Twenty-six of these sheets, bonded together, make the iron core of a brushless motor. That is 260,000 a year. All positions are from the core's axis.

- Rotor: four-pole magnet, 26 mm across, 26.3 with its band. Keep 0.5 mm between magnet and iron. At 9,000 rpm the field alternates at 300 Hz.
- Winding: six coils, one every 60°, one of them pointing straight up at 90°. Each has 50 turns of 0.64 mm wire, laid by a needle that needs 2 mm to pass. Copper can fill a little over 40% of the winding space, which is lined with paper 0.25 thick.
- End plates: each has six studs, 1.5 mm across, at radius 21.8 on the coils' axes.
- Housing: bore 50 mm, with a channel 3.3 mm wide at -60° that reaches to radius 28.95. The core is fixed in it and passes its heat on there.

At 260,000 a year the sheet is punched in a progressive die. M400-50A, 0.5 mm thick, is a common grade that copes with 300 Hz.

The bore is 27 mm, which gives the 0.5 mm gap. The outside is 49.95 mm and leaves 0.025 mm a side for adhesive. A key 3 mm wide and 1.2 high enters the housing's channel and sets the angle of the coils.

The teeth are 7 mm wide and the ring behind them 3.5 mm, half as much, since a tooth's flux divides there to both sides. The stud holes, 1.6 mm, lie on the teeth's centre lines at that fork, where they obstruct least.

Each slot has about 79 mm². Two coil sides bring 100 × 0.32 = 32 mm² of copper, or 41%. The slot mouth is 2.6 mm, which passes the needle with 0.3 mm a side, and the slot's corners are rounded to 0.75 mm for the paper.

CAD program (CadQuery, mm):

```python
"""Stator lamination."""

import math
import cadquery as cq

KEY_ANGLE = -60
SLOTS, FIRST_TOOTH = 6, 30
SHEET_T = 0.5
STATOR_D, STATOR_BORE = 49.95, 27
YOKE_R, SHOE_R, TOOTH_W, SLOT_MOUTH, SLOT_CORNER = 21.5, 14.9, 7, 2.6, 0.75
KEY_W, KEY_H = 3, 1.2
STUD_R = 21.8
STUD_HOLE = 1.6


def polar(r, degrees):
    return r * math.cos(math.radians(degrees)), r * math.sin(math.radians(degrees))


TEETH = [FIRST_TOOTH + k * 360 // SLOTS for k in range(SLOTS)]
STUDS = [polar(STUD_R, a) for a in TEETH]


def slots(lining=0.0):
    """The six winding slots of the stator, less a lining, without their mouths."""
    return (
        cq.Workplane("XY")
        .transformed(rotate=(0, 0, FIRST_TOOTH))
        .circle(YOKE_R - lining)
        .circle(SHOE_R + lining)
        .extrude(SHEET_T)
        .polarArray((YOKE_R + SHOE_R) / 2, 0, 360, SLOTS)
        .rect(2 * (YOKE_R - SHOE_R), TOOTH_W + 2 * lining)
        .cutThruAll()
        .edges("|Z")
        .fillet(SLOT_CORNER - lining)
    )


def slot_mouths(width=SLOT_MOUTH):
    return (
        cq.Workplane("XY")
        .polarArray(SHOE_R, FIRST_TOOTH + 180 / SLOTS, 360, SLOTS)
        .rect(2 * (SHOE_R - STATOR_BORE / 2) + 2, width)
        .extrude(SHEET_T)
    )


key = (
    cq.Workplane("XY")
    .rect(2 * KEY_H, KEY_W)
    .extrude(SHEET_T)
    .edges("|Z")
    .fillet(0.4)
    .translate((STATOR_D / 2, 0, 0))
    .rotate((0, 0, 0), (0, 0, 1), KEY_ANGLE)
)

lamination = (
    cq.Workplane("XY")
    .circle(STATOR_D / 2)
    .circle(STATOR_BORE / 2)
    .extrude(SHEET_T)
    .union(key)
    .cut(slots())
    .cut(slot_mouths())
    .pushPoints(STUDS)
    .circle(STUD_HOLE / 2)
    .cutThruAll()
)

result = lamination
```
